Rain and hose water must stay out of a valve actuator's gear case (IP65). This seal lies between the case's flat rim and its cover. Datum: the output shaft's axis, at the rim's mid-height; x along the case, y up.

- Rim outside, corners: (−96, ±42), (−29, ±42), (−22, ±37), (76, ±37), rounded 6 to 7 mm.
- Opening, corners: (−92, ±32), (−84, ±32), (−82, ±37), (−47, ±37), (−45, ±32), (−30, ±32), (−26, ±33), (64, ±33), rounded 2.5 to 3 mm.
- Six M5 screws at (−88, ±36), (−33.5, ±36) and (69, ±30). The cover's holes for them are 6.2 mm wide at the seal.
- Screwed down, cover and rim stand 1.6 mm apart.
- Gears inside are greased. Surroundings reach 50 °C.
- The cover comes off for service.
- 3,000 a year.

The gap of 1.6 mm sets the thickness. A 2 mm sheet is squeezed by 0.4 mm, or 20%, which presses it into both faces and takes up small unevenness in the castings.

Outline and opening follow the rim, which is only 4 mm wide along much of its length. The weak places are at the screws. At four of them the opening's edge passes so close that only 36 − 32 − 2.6 = 1.4 mm of rubber would remain beside the 5.2 mm hole. Such a strip could tear in handling, and it alone keeps water that creeps in past the screw's head out of the case. I therefore put a round eye of 5.8 mm radius about every hole, which bulges slightly into the opening and leaves 3.2 mm. That cures the tearing but does not widen the seal: the bulge hangs free of the rim, and the cover's hole is 6.2 mm wide, so at these four screws cover and rim press only 36 − 32 − 3.1 = 0.9 mm of rubber between hole and opening. They remain the weak places, and a hose test of the closed case must show that they stay tight before the gasket goes into production.

Nitrile rubber suits the job: it withstands gear grease and the case's temperature, and it springs back when the cover is lifted.

The part is flat and of one thickness, so a steel-rule die cuts it from sheet in one stroke, holes included. A mould would add cost and no function.

CAD program (FreeCAD, mm):

```python
"""Gear gasket."""

import math

import FreeCAD as App
import Part
from FreeCAD import Vector


def grid(us, vs):
    return [(u, v) for u in us for v in vs]


def mirrored(half):
    return [(u, -v, *rest) for u, v, *rest in half] + half[::-1]


H_LEFT = -96
BAY = 42
WAIST = 37
SHOULDER = [(H_LEFT, BAY, 7), (-29, BAY, 6), (-22, WAIST, 6)]
ROOM = [(-92, 32, 3), (-84, 32, 2.5), (-82, 37, 3), (-47, 37, 3), (-45, 32, 2.5), (-30, 32, 3), (-26, 33, 3), (64, 33, 3)]
COVER_TAPS = grid((-88, -33.5), (-36, 36)) + grid([69], (-30, 30))
TAP_DIAMETER = 5
GASKET = 2
COVER_OUTLINE = mirrored(SHOULDER + [(76, WAIST, 7)])


def rounded(corners):
    """The face within corners (u, v, radius)."""
    points = [Vector(u, v, 0) for u, v, radius in corners]
    edges = []
    ends = []
    for i, (u, v, radius) in enumerate(corners):
        corner = points[i]
        back = (points[i - 1] - corner).normalize()
        ahead = (points[(i + 1) % len(points)] - corner).normalize()
        half_angle = back.getAngle(ahead) / 2
        reach = radius / math.tan(half_angle)
        start = corner + back * reach
        end = corner + ahead * reach
        middle = corner + (back + ahead).normalize() * (radius / math.sin(half_angle) - radius)
        if ends:
            edges.append(Part.LineSegment(ends[-1][1], start).toShape())
        edges.append(Part.Arc(start, middle, end).toShape())
        ends.append((start, end))
    edges.append(Part.LineSegment(ends[-1][1], ends[0][0]).toShape())
    return Part.Face(Part.Wire(edges))


outside = rounded(COVER_OUTLINE)
opening = rounded(mirrored(ROOM))

up = Vector(0, 0, 1)
bosses = []
holes = []
for u, v in COVER_TAPS:
    at = Vector(u, v, 0)
    boss = Part.makeCylinder(TAP_DIAMETER / 2 + 3.3, GASKET, at)
    # the seam faces the outer edge, clear of the opening
    bosses.append(boss.rotated(at, up, 90 if v > 0 else -90))
    holes.append(Part.makeCylinder(TAP_DIAMETER / 2 + 0.1, GASKET, at))

sheet = outside.extrude(up * GASKET).cut(opening.extrude(up * GASKET))
sheet = sheet.multiFuse(bosses).removeSplitter()
sheet = sheet.cut(Part.makeCompound(holes))

result = sheet
Part.show(result)
```
